Two joints in a robot's arm each turn on a pair of taper roller bearings. In each, a flanged piece is screwed to the end of a hub, and its shoulder pushes on a bearing's inner ring. How far it can be drawn in decides the preload. A spacer between the two end faces sets that distance.

What it meets, from the common axis:

- a pilot of 56 mm that passes through its middle;
- eight M10 screws on a 78 mm circle, evenly spaced;
- end faces 100 mm in diameter; in one joint the spacer lies inside the bearing ring's 100 mm bore and must not touch it.

The gap is nominally 0.9 mm and differs from one robot to the next, so the fitter needs a choice of thicknesses. The screws' full clamping force goes through the spacer. Oil or grease surrounds it. Quantity: 400 a year.

Only the thickness matters here, and cold-rolled sheet comes flat and even. The shim is laser cut from DC01. The same outline is cut from sheets of different gauge. These lie about 0.1 mm apart, and a few hundredths already change the preload. Sheet may also be some 0.05 mm under its gauge. So each blank is cut from sheet at least 0.1 mm thicker than the shim and ground on both faces, to make a set in steps of 0.02 mm; this also takes off the burr of the cut. The fitter measures the gap and picks one. The nominal shim is 0.91 mm thick. A thinner one lets the screws draw the flange further in and tightens the bearings.

The outside is 98 mm, which leaves 1 mm all round inside the bearing's bore. The middle hole is 57 mm and clears the 56 mm pilot, so the shim never disturbs the centring.

Eight 11 mm holes on the 78 mm circle let the M10 screws through. The ring is 20.5 mm wide and bears on the faces all round the screws, so their force squeezes it flat and does not bend the flange.

The part in FreeCAD (millimetres):

```python
"""Preload shim. Its thickness is chosen at assembly to set a pair of taper roller bearings."""

import math

import FreeCAD as App
import Part
from FreeCAD import Vector

CLEAR = {3: 3.4, 4: 4.5, 5: 5.5, 6: 6.6, 8: 9, 10: 11, 12: 13.5, 16: 17.5, 20: 22, 24: 25}
SHIM = 0.91


def polar(radius, angle):
    return radius * math.cos(math.radians(angle)), radius * math.sin(math.radians(angle))


def ring(diameter, count, first=0):
    return [polar(diameter / 2, first + 360 * k / count) for k in range(count)]


HUB_SCREWS = ring(78, 8, 22.5)

part = Part.makeCylinder(98 / 2, SHIM)
holes = [Part.makeCylinder(57 / 2, SHIM + 2, Vector(0, 0, -1))]
holes += [Part.makeCylinder(CLEAR[10] / 2, SHIM + 2, Vector(x, y, -1)) for x, y in HUB_SCREWS]

result = part.cut(holes)
Part.show(result)
```
